- Holds the fixed end of a tension spring that helps lift a mower's deck.
- It stands on a flat 3 mm steel plate. Datum: the plate's top face.
- The spring's hook is 2.8 mm wire on a 24 mm coil. It must be held 21.5 mm above the datum.
- The spring leads forward and upward, 16 degrees above the plate at the lowest cut and 14 at the highest.
- Pull: 220 N at the lowest cut, about 100 N at the highest, in one vertical plane.
- The plate offers 26 mm of length under the hook: 14 mm ahead of it and 12 mm behind.
- The hook must swing a little without jamming.
- Grass, water and grit.
- Two per mower, 100,000 a year.

All the pull lies in one plane, so a flat piece standing on edge in that plane is enough. I stamp it from 3 mm S235, the same steel as the plate, weld its foot down and powder coat the two together.

The hook sits in a 5 mm hole, with 4 mm of metal between the hole and the front edge. Below the hole the front edge is cut back, which leaves a nose that the hook can reach round and swing on.

The foot uses the full 26 mm for its weld. The upright is stressed most just above the foot's toe, where it is 14 mm wide. There the pull makes 2.7 N m of bending, about 27 MPa, so 3 mm is ample. The outer corners are rounded, which suits both the punch and the coating.

CAD program (FreeCAD, mm):

```python
"""Spring anchor. The origin is the centre of the hook's hole, y points up and -x ahead; the plate's top face, the datum, lies at y = -21.5."""

import FreeCAD as App
import Part
from FreeCAD import Vector

DECK_T = 1.5
RIM_Z = 24
PLATE_T, PLATE_Z = 3, RIM_Z + DECK_T  # carries the front axle
PLATE_TOP = PLATE_Z + PLATE_T
ANCHOR_AT = (-230, 50)
HOOK_HOLE = 5

t = 3
# Each corner (x, y, radius)
corners = [
    (-14, PLATE_TOP - ANCHOR_AT[1], 1),
    (12, PLATE_TOP - ANCHOR_AT[1], 1),
    (12, 3, 6),
    (-4.5, 8, 5),
    (-8, -4.5, 5),
    (0, -7, 2),
    (-2, -14, 2),
    (-14, -14, 3),
]

points = [Vector(x, y, 0) for x, y, r in corners]
blank = Part.Face(Part.makePolygon(points + points[:1])).extrude(Vector(0, 0, t))
for x, y, r in corners:
    middle = Vector(x, y, t / 2)
    edge = min(blank.Edges, key=lambda e: e.CenterOfMass.distanceToPoint(middle))
    blank = blank.makeFillet(r, [edge])

result = blank.cut(Part.makeCylinder(HOOK_HOLE / 2, t + 2, Vector(0, 0, -1)))
Part.show(result)
```
